A spraying drone carries two battery packs above its electronics, and they are swapped after every flight.

Datum: the drone's centre, x to the right.
- Packs: 195 mm along y, 80 mm along x, 65 mm high, 1.95 kg each; centred at x ±50, each on a 2 mm foam pad.
- Each pack is held by two straps, 20 mm wide and 1.2 mm thick, at y ±55. They pass beneath it.
- Posts from the deck, 25 mm high, with M3 threads: (±99, ±72) and (0, ±97).
- The electronics and wires below rise to 23 mm over the deck.
- Load: full thrust with an empty tank gives 3.1 g, or about 120 N from both packs.
- Rain and spray.
- One per drone, 200 a year.

The posts' tops are level and the packs are flat, so a flat sheet is enough. It is laser cut from 2 mm 6061-T6. Each pack's 60 N lies midway between the middle posts and the outer ones, so the two middle posts carry about 30 N each and the four outer ones about 15 N each.

The sheet measures 212 x 206 mm with 10 mm corners, which puts 4.3 to 5.3 mm of metal outside the post holes and supports the packs over their full length.

Eight slots, 28 x 4 mm, stand at the packs' long sides. There the straps go straight down, so they pull the packs onto the pads and can't slide along them. A slot is wide enough to thread a 1.2 mm strap by hand. Between the packs, two rows of slots leave 12 mm of sheet. The laser leaves sharp edges, and in the slots these would chafe through the straps. The sheet is therefore tumbled until all its edges, those of the slots included, are rounded by about 0.3 mm, and then anodised against rain and spray.

The straps run on the underside, where 2 mm is free above the wires. This is why the sheet has no flanges or ribs below.

A window of 52 x 64 mm under each pack saves about 35 g in all.

CAD program (build123d, mm):

```python
"""Battery tray."""

from build123d import *

M3_CLEAR = 3.4
PLATE_T = 2
BATTERY, BATTERY_X = (80, 195, 65), 50
BATTERY_TRAY = (212, 206, 10)
TRAY_POSTS = [(x, y) for x in (-99, 99) for y in (-72, 72)] + [(0, -97), (0, 97)]
BATTERY_WINDOW = (52, 64, 10)
STRAP_Y = 55
STRAP_SLOT = (4, 24)  # tumbling rounds all edges by about 0.3 before anodising, so that the straps don't chafe

with BuildPart() as tray:
    with BuildSketch():
        RectangleRounded(*BATTERY_TRAY)
        with Locations((BATTERY_X, 0), (-BATTERY_X, 0)):
            RectangleRounded(*BATTERY_WINDOW, mode=Mode.SUBTRACT)
            with GridLocations(BATTERY[0] + STRAP_SLOT[0], 2 * STRAP_Y, 2, 2):
                SlotOverall(STRAP_SLOT[1] + STRAP_SLOT[0], STRAP_SLOT[0], rotation=90, mode=Mode.SUBTRACT)
        with Locations(TRAY_POSTS):
            Circle(M3_CLEAR / 2, mode=Mode.SUBTRACT)
    extrude(amount=PLATE_T)

result = tray.part
```
